Two of these go into every gear reducer, so 800 a year. Each lies between the casing's face and a bearing cover and sets how far the cover reaches in, and so the shaft's end play of about 0.12 mm. The gap to fill is measured on each unit and comes out between 0.6 and 1.4 mm. The cover has an 89.94 mm spigot and a 134 mm flange, cut flat 61 mm from the axis. Six M10 screws pass through on a 108 mm circle, at 30, 76, 150, 210, 270 and 330° from the flat's direction. On the same circle, at 50 and 238°, M8 screws in the cover must reach the casing to push the cover off.

The thickness has to follow a measurement, so one solid ring that can be ground to size is better than a stack of foils. It is laser-cut from 1.5 mm DC01 sheet, thick enough for the widest gap, and surface-ground flat to the thickness that the measurement asks for, 0.6 to 1.4 mm; the 1 mm drawn is its nominal thickness, not the sheet's.

The outline copies the cover's flange, flat included, so the whole flange is supported. The 91 mm bore clears the spigot by 0.5 mm all round and leaves the centring to the casing. The M10 screws get 11 mm holes, which leave 3 mm of steel toward the bore, the narrowest web in the ring. Two 9 mm holes let the M8 screws through, so they push on the casing and do not bend the shim.

The part in CadQuery (millimetres):

```python
"""Input shim."""

import math
import cadquery as cq

Y_IN = 0
METRIC = {
    6: dict(pitch=1, flats=10, head=4, hole=6.6, washer_d=11.8, washer_t=1.6),
    8: dict(pitch=1.25, flats=13, head=5.3, hole=9, washer_d=14.8, washer_t=2),
    10: dict(pitch=1.5, flats=16, head=6.4, hole=11, washer_d=18.1, washer_t=2.2),
    12: dict(pitch=1.75, flats=18, head=7.5, hole=13.5, washer_d=21.1, washer_t=2.5),
    14: dict(pitch=2, flats=21, head=8.8, hole=15.5, washer_d=24.1, washer_t=3),
}
BEARING_IN = dict(name=33210, bore=50, od=90, width=32, cone=32, cup=24.5)  # 114 kN
COVER_IN = dict(y=Y_IN, bearing=BEARING_IN, od=134, circle=108, screw=10, crown=86, crown_h=8, flat=61)
SHIM_T = 1
SCREW_ANGLES = (76, 30, 330, 270, 210, 150)  # the top screw stands out of step with the others
PULLER_ANGLES, PULLER_D = (50, 238), 8  # tapped holes for drawing the cover


def polar(r, angle):
    return r * math.cos(math.radians(angle)), r * math.sin(math.radians(angle))


def on_circle(c, angles=SCREW_ANGLES):
    return [polar(c["circle"] / 2, a) for a in angles]


c = COVER_IN

shim = (
    cq.Workplane("XY")
    .circle(c["od"] / 2)
    .circle(c["bearing"]["od"] / 2 + 0.5)
    .pushPoints(on_circle(c))
    .circle(METRIC[c["screw"]]["hole"] / 2)
    .pushPoints(on_circle(c, PULLER_ANGLES))  # the puller screws bear on the housing
    .circle(METRIC[PULLER_D]["hole"] / 2)
    .extrude(SHIM_T)
)
flat = cq.Workplane("XY").center(c["flat"] + 10, 0).rect(20, c["od"]).extrude(SHIM_T)

result = shim.cut(flat)
```
